A green signal light wraps round the rear left corner of a robot's cover, and this piece lets its light out and carries its LED board. The cover is 3 mm thick, with a corner radius of 110 mm at its foot (53 mm above the floor), centred 323 mm behind the axle, and walls that lean in 2.5°. Seen from the side, its slot is 14.5 mm high with round ends, 85 mm above the floor, with end centres 341 and 409 mm behind the axle. It is cut from the side, sloping down inward by 8°. The flat board is 78 × 12 × 1.6 mm, has two holes 68 mm apart for 2.9 × 9.5 mm tapping screws, and faces outward at 33° from the side towards the tail. Its LEDs must not touch the lens. The outside has to be flush, so that nothing catches. 300 a year.

The front of this piece is curved and leaning, while its back must be flat for the board. That makes a solid block about 21 mm thick in the middle and under 3 mm at its ends. A moulding so uneven would sink, so I print it in translucent resin.

The outer part fills the slot with 0.2 mm of gap all round and ends flush with the cover. Behind the cover the block widens to 108 × 24.5 mm, which gives a shoulder to bond against the inside of the wall.

Two 6 mm bosses on the flat back hold the board 3 mm away, clear of the LEDs. Their 2.3 mm pilot holes are 8.5 mm deep in all; a 9.5 mm screw reaches 7.9 mm past the board and does not bottom. The thick resin also spreads the separate LEDs into a more even band of light.

The part in CadQuery (millimetres):

```python
"""Rear left lens."""

from math import cos, radians, sin, sqrt, tan
import cadquery as cq

HALF_L, BOW_R, CORNER_R = 468, 1600, 110
HALF_W = 431
WAIST = 53
LEAN = 2.5  # degrees by which the cover's walls lean in
SKIN = 3
SIDE_TILT = 8
FIT = 0.2  # gap round what is bonded into a shell
LIGHT = ((-341, 85), (-409, 85), 14.5)  # slot: ends and width
LIGHT_ANGLE, LIGHT_BACK, LIGHT_STAND = 33, 88, 3
LIGHT_HOLES = 68
HOUSING_TOP = 229
WHEEL_D = 160
AXLE_Z = WHEEL_D / 2
CORNER_Y = HALF_W - CORNER_R
CORNER_X = HALF_L - BOW_R + sqrt((BOW_R - CORNER_R) ** 2 - CORNER_Y ** 2)


def lean_at(z):
    return (z - WAIST) * tan(radians(LEAN))


def wall(inset=0.0):
    """All that lies inside the leaning wall of the rounded corner."""
    top = HOUSING_TOP + 10
    r = CORNER_R - inset
    cone = cq.Solid.makeCone(r, r - lean_at(top), top - WAIST, pnt=cq.Vector(-CORNER_X, CORNER_Y, WAIST))
    return cq.Workplane(obj=cone)


# Side windows are routed a little from above; the origin lies on the wall, at the wheel's axis.
side_plane = cq.Plane(
    origin=(0, HALF_W - lean_at(AXLE_Z), AXLE_Z),
    xDir=(1, 0, 0),
    normal=(0, -cos(radians(SIDE_TILT)), -sin(radians(SIDE_TILT))),
)


def on_side(x, z, inset=SKIN / 2):
    """A point in the side wall, in that wall's plane."""
    y = CORNER_Y + sqrt((CORNER_R - lean_at(z) - inset) ** 2 - max(abs(x) - CORNER_X, 0) ** 2)
    point = side_plane.toLocalCoords(cq.Vector(x, y, z))
    return cq.Vector(point.x, point.y, 0)


def light_slot(gap=0.0):
    """The slot's outline, level as it runs round the corner."""
    a, b, width = LIGHT
    r = width / 2 - gap
    line = [on_side(*point) for point in (a, ((a[0] + b[0]) / 2, a[1]), b)]
    arc = cq.Edge.makeThreePointArc(*line)
    centre = arc.arcCenter()
    outer = [(p + (p - centre).normalized() * r).toTuple()[:2] for p in line]
    inner = [(p - (p - centre).normalized() * r).toTuple()[:2] for p in line]
    first = (line[0] - arc.tangentAt(0) * r).toTuple()[:2]
    last = (line[2] + arc.tangentAt(1) * r).toTuple()[:2]
    return (
        cq.Workplane(side_plane)
        .workplane(offset=-20)
        .moveTo(*outer[0])
        .threePointArc(outer[1], outer[2])
        .threePointArc(last, inner[2])
        .threePointArc(inner[1], inner[0])
        .threePointArc(first, outer[0])
        .close()
    )


# The back of the lens: Z points out of the corner, X runs along the light.
normal = cq.Vector(-sin(radians(LIGHT_ANGLE)), cos(radians(LIGHT_ANGLE)), 0)
back = cq.Plane(
    origin=cq.Vector(-CORNER_X, CORNER_Y, LIGHT[0][1]) + normal * LIGHT_BACK,
    xDir=cq.Vector(0, 0, 1).cross(normal),
    normal=normal,
)
screws = [(LIGHT_HOLES / 2, 0), (-LIGHT_HOLES / 2, 0)]

body = (
    cq.Workplane(back)
    .placeSketch(cq.Sketch().rect(108, LIGHT[2] + 10).vertices().fillet(4))
    .extrude(30)
    .intersect(wall(SKIN))
)

stands = cq.Workplane(back).pushPoints(screws).circle(6 / 2).extrude(-LIGHT_STAND)
holes = (
    cq.Workplane(back)
    .workplane(offset=-LIGHT_STAND)
    .pushPoints(screws)
    .circle(2.3 / 2)
    .extrude(LIGHT_STAND + 5.5)
)

result = (
    light_slot(FIT)
    .extrude(90)
    .intersect(wall())
    .cut(wall(SKIN))
    .union(body)
    .union(stands)
    .cut(holes)
)
```
